- Carries one of the rollers on which a reach truck's mast runs along its rails.
- It stands on a 20 mm thick S355 side plate; distances are from that plate's outer face.
- Roller: sealed bearing, bore 35, width 30, inner ring 46 outside. Its near face has to be at 10.
- The rail's web is at 45, and nothing may touch it.
- Worst load: 22 kN across the stub at the roller's middle, with the pallet reached out and raised.
- A mast channel lies against the plate's back, 2.4 from the edge of the front stub's 35.2 hole, so the back must stay flush.
- The roller must be replaceable.
- Yearly need: 800.

The roller's middle is 25 mm from the plate, so the stub bends with 22 kN × 25 mm = 550 N m. At 35 mm diameter that is about 131 MPa at the plate's face. Weldable S355 bar carries this, and the stub needs no nut behind the plate.

It is turned in one piece. A 12 mm spigot enters the plate and leaves 8 mm of the hole behind it for a plug weld, which is dressed flush. A collar, 44 in diameter and 10 long, stands on the plate and sets the roller's near face. It is smaller than the 46 mm inner ring, so it never rubs the part that turns.

Beyond the 30 mm seat, a groove of 33 diameter and 1.6 width takes a standard circlip, and the roller comes off without cutting. The stub ends at 44, 1 mm short of the rail's web. Its seat is masked during painting.

The part in FreeCAD (millimetres):

```python
"""Reach stub. Plug-welded from behind the wall, and dressed flush; its collar stands on z = 0."""

import FreeCAD as App
import Part
from FreeCAD import Vector

CIRCLIP = {25: (23.9, 1.2, 1.3, 3), 35: (33, 1.5, 1.6, 3.9)}  # DIN 471: groove, ring, slot, breadth
STUB_D = 35
STUB_COLLAR = 44
STUB_END = 4
STUB_PLUG = 8  # least depth of the plug weld behind a stub
REACH_ROLLER_W = 30
GUIDE_GAP = 10
SLED_T = 20


def turned(profile):
    """A solid of revolution about z from (diameter, z) points."""
    points = [Vector(d / 2, 0, z) for d, z in profile]
    face = Part.Face(Part.makePolygon([*points, points[0]]))
    return face.revolve(Vector(0, 0, 0), Vector(0, 0, 1), 360)


width = REACH_ROLLER_W
wall = SLED_T

groove, _, slot, _ = CIRCLIP[STUB_D]
spigot, seat = wall - STUB_PLUG, GUIDE_GAP + width
end = seat + STUB_END

result = turned([(0, -spigot), (STUB_D - 2, -spigot), (STUB_D, 1 - spigot), (STUB_D, 0), (STUB_COLLAR, 0), (STUB_COLLAR, GUIDE_GAP), (STUB_D, GUIDE_GAP),
                 (STUB_D, seat), (groove, seat), (groove, seat + slot), (STUB_D, seat + slot), (STUB_D, end - 0.5), (STUB_D - 1, end), (0, end)])
Part.show(result)
```
